Air valves for a lifting tool sit on a tray in front of the operator. We need the cover, one per machine, 60 a year.

Datum is the tray's middle, at its underside. The tray is 97 wide and 604 long, with walls 24 high along both long sides. M4 nuts sit in those walls at ±230 along and 14 up. Tubes over the valves reach 95 up.

The cover also carries two instruments. A regulator with an M30 x 1.5 neck, its body 36 square and 50 deep, goes in the middle of the top; there are no valves below it. A vacuum gauge with a 49 mm case and a G1/4 stud must face the operator, on one long side.

Foam dust settles everywhere. Fitters take the cover off now and then. It should be no higher than 120.

The cover has to shed dust, hold two instruments and come off easily. A five-sided box in 1.5 mm DC01 does it: laser-cut flat, folded on four sides and painted, with no tool to pay for.

It is 100 x 610 outside. It fits over the tray's long walls without play, so its own walls must give a little, and has 1.5 to spare at each end. Its top is 100 up, which leaves 3.5 over the tubes. The walls stop 0.5 above the tray's underside, so the cover never stands on its own edge. Four 4.5 holes meet the nuts from the sides, where a key reaches them.

The regulator's hole is 30.5, in the middle. The gauge's is 13.5, set 68 up, so its 49 case stays within the wall's height.

Walls this deep on a box 100 wide need a goose-neck punch. The upright corners stay open by about 2, which saves welding but lets some fine dust in.

The model, in build123d:

```python
"""Control cover, drawn upside down: z = 0 is the outside of its top, 100 above the tray's underside, and z runs down from there. The operator is on the -x side."""

import math
from collections import namedtuple
from build123d import *

LOW = (Align.CENTER, Align.CENTER, Align.MIN)
UP = (0, 0, 1)
AHEAD = (1, 0, 0)
FAR = (0, 1, 0)
SIDES = (-1, 1)  # the long walls, at -x and +x
CLEAR = {4: 4.5, 5: 5.5, 6: 6.6, 8: 9, 10: 11, 12: 13.5, 16: 17.5, 20: 22}  # ISO 273 medium
DRILL_POINT = 118
Drilling = namedtuple("Drilling", "kind d depth at along blind pitch sink")
Tray = namedtuple("Tray", "length width t flanges")  # outside sizes; flanges: side and height; bend radius t


def tan(angle):
    return math.tan(math.radians(angle))


def drilled(d, depth, along, spots, blind=False, sink=0):
    return [Drilling("drilled", d, depth, at, along, blind, 0, sink) for at in spots]


def pilot(hole):
    """The diameter and the full depth of the drill that starts a hole."""
    if hole.kind == "tapped":
        return round(hole.d - hole.pitch + 0.01, 1), hole.depth + round(2.5 * hole.pitch + 0.5)
    return (round(hole.d - 0.2, 1), hole.depth + 0.5) if hole.kind == "reamed" else (hole.d, hole.depth)


def drill(holes):
    """Cuts holes in the part that is being built; a blind one ends in the drill's point."""
    for hole in holes:
        mouth = Plane(hole.at, z_dir=hole.along)
        with Locations(mouth):
            Cylinder(hole.d / 2, hole.depth, align=LOW, mode=Mode.SUBTRACT)
            if hole.sink:
                Cone(hole.sink / 2, hole.d / 2, (hole.sink - hole.d) / 2, align=LOW, mode=Mode.SUBTRACT)
        if hole.blind:
            d, depth = pilot(hole)
            point = outline((0, 0), (d / 2, 0), (d / 2, depth), (0, depth + d / 2 / tan(DRILL_POINT / 2)))
            revolve(mouth.location * Rot(90, 0, 0) * point, Axis(hole.at, hole.along), mode=Mode.SUBTRACT)


def cut_through(d, spots):
    with Locations(*spots):
        Hole(d / 2)


def outline(*points):
    """A closed sketch through corners (x, y), or (x, y, radius) where they are rounded."""
    with BuildSketch() as sketch:
        Polygon(*[point[:2] for point in points], align=None)
        for x, y, *radius in points:
            if radius:
                fillet(sketch.vertices().sort_by_distance((x, y, 0))[0], radius[0])
    return sketch.sketch


def flat_of(tray):
    """The limits of a tray's floor, where its bends begin: x0, x1, y0, y1."""
    halves = (("-x", -tray.length / 2), ("+x", tray.length / 2), ("-y", -tray.width / 2), ("+y", tray.width / 2))
    return [half - math.copysign(2 * tray.t, half) * (side in tray.flanges) for side, half in halves]


def fold(tray):
    """Adds a sheet floor on z = 0 and the flanges that are bent up from it."""
    x0, x1, y0, y1 = flat_of(tray)
    t = tray.t
    extrude(outline((x0, y0), (x1, y0), (x1, y1), (x0, y1)), t, dir=UP)
    for side, height in tray.flanges.items():
        way, along_x = int(side[0] + "1"), side[1] == "x"
        edge = way * (tray.length if along_x else tray.width) / 2
        bend = outline((edge - way * 3 * t, 0), (edge, 0, 2 * t), (edge, height), (edge - way * t, height), (edge - way * t, t, t), (edge - way * 3 * t, t))
        if along_x:
            extrude(Plane.XZ.offset(-y0) * bend, y1 - y0, dir=FAR)
        else:
            extrude(Plane.YZ.offset(x0) * bend, x1 - x0, dir=AHEAD)


COVER_T = 1.5
CONTROL_H = 100
CONTROL_SCREWS = (-230, 230)
CONTROL_SCREW_Z = 14
CONTROL_COVER = Tray(100, 610, COVER_T, dict.fromkeys(("-x", "+x", "-y", "+y"), CONTROL_H - 0.5))
KNOB_HOLE = 30.5
GAUGE_AT = (-45, 68)  # along the cover, and up from the tray's underside; it faces the operator
GAUGE_CUT = drilled(13.5, COVER_T, AHEAD, [(-CONTROL_COVER.length / 2, GAUGE_AT[0], CONTROL_H - GAUGE_AT[1])])
CONTROL_COVER_CUTS = [hole for side in SIDES for hole in drilled(CLEAR[4], COVER_T, (-side, 0, 0), [(side * CONTROL_COVER.length / 2, y, CONTROL_H - CONTROL_SCREW_Z) for y in CONTROL_SCREWS])]

with BuildPart() as cover:
    fold(CONTROL_COVER)
    cut_through(KNOB_HOLE, [(0, 0)])
    drill(CONTROL_COVER_CUTS + GAUGE_CUT)

result = cover.part
```
